On a welding robot's elbow, this part carries the stand of a wire feeder, whose 10 kg are centred about 200 mm ahead of the rear pair of fixing threads and are shaken by every move. It rests on two level cast ribs with four M8 threads: the rear pair, our datum, is 70 mm apart across the arm, and the front pair lies 78 mm ahead. The stand is an upside-down steel channel 124 mm wide, reaching from 88 to 158 mm ahead of the datum with its lower edge 16 mm above the ribs; each side has two M8 screw holes, 102 and 136 mm ahead and 30 mm up. Spatter and dust fall on it, and 400 are made a year.

The load hangs ahead of the front threads: 98 N × 0.122 m = 12 Nm standing still. A flat 3 mm sheet 131 mm wide has a section modulus of only 0.2 cm³, so it would see 60 MPa and spring at every move. With both sides bent up 46 mm, the channel has about 3.4 cm³ and sees some 4 MPa.

The same sides take the stand. The channel is 131 mm wide outside and 124.9 mm inside, so the stand goes between them with 0.9 mm of play and is screwed through 9 mm holes 30 mm above the ribs. These screws are loaded across and need no brackets. At 130 mm outside, the stand would have no play between the sides, and bends that stray by a few tenths of a millimetre would make it jam. The extra millimetre lets it in, and the screws then draw the sides against the stand.

The floor has four 9 mm holes for the ribs. At 162 mm, the tray runs from 12 mm behind the rear holes to 14 mm beyond the last side holes.

It is laser-cut from 3.04 mm mild steel, bent twice at a radius of one thickness, and zinc-plated. That takes no tooling of its own.

The model, in build123d:

```python
"""Feeder tray.

x runs forward from the stand's rear edge, 88 mm ahead of the rear pair of threads; z = 0 is the ribs' top.
The heights in STAND_SCREWS count from the forearm's axis, which lies TRAY_FLOOR below the ribs' top.
"""

from build123d import *

ELBOW_OFFSET = 70
CLEARANCE = {3: 3.4, 4: 4.5, 5: 5.5, 6: 6.6, 8: 9, 10: 11, 16: 18}
THIN_SHEET = 3.04
RIBS = (-88, -10)
RIB_TOP = 186
RIB_SCREW_PITCH = 70
TRAY_SPAN, TRAY_WIDTH, TRAY_HEIGHT = (-100, 62), 131, 46  # the width leaves the stand, 124 wide, 0.9 of play between the sides
STAND_SCREWS = [(14, 146), (48, 146)]
RIB_SCREWS = [(x, side * RIB_SCREW_PITCH / 2) for x in RIBS for side in (-1, 1)]


def rod(d, bottom, top, x=0, y=0):
    return Solid.make_cylinder(d / 2, top - bottom, Plane((x, y, bottom)))


def holes(points, d, bottom, top):
    add([rod(d, bottom, top, *p) for p in points], mode=Mode.SUBTRACT)


def channel(span, width, height, thickness):
    """A bent channel along x: its back lies on z = 0, and it is bent at one thickness' radius."""
    with BuildPart() as bent:
        with BuildSketch(Plane.YZ.offset(span[0])):
            with Locations((0, height)):
                RectangleRounded(width, 2 * height, 2 * thickness)
                RectangleRounded(width - 2 * thickness, 2 * (height - thickness), thickness, mode=Mode.SUBTRACT)
                Rectangle(width, height, align=(Align.CENTER, Align.MIN), mode=Mode.SUBTRACT)
        extrude(amount=span[1] - span[0])
    return bent.part


TRAY_FLOOR = RIB_TOP - ELBOW_OFFSET

with BuildPart() as tray:
    add(channel(TRAY_SPAN, TRAY_WIDTH, TRAY_HEIGHT, THIN_SHEET))
    holes(RIB_SCREWS, CLEARANCE[8], 0, THIN_SHEET)
    add([Plane.XZ * rod(CLEARANCE[8], -TRAY_WIDTH, TRAY_WIDTH, x, y - TRAY_FLOOR) for x, y in STAND_SCREWS], mode=Mode.SUBTRACT)

result = tray.part
```
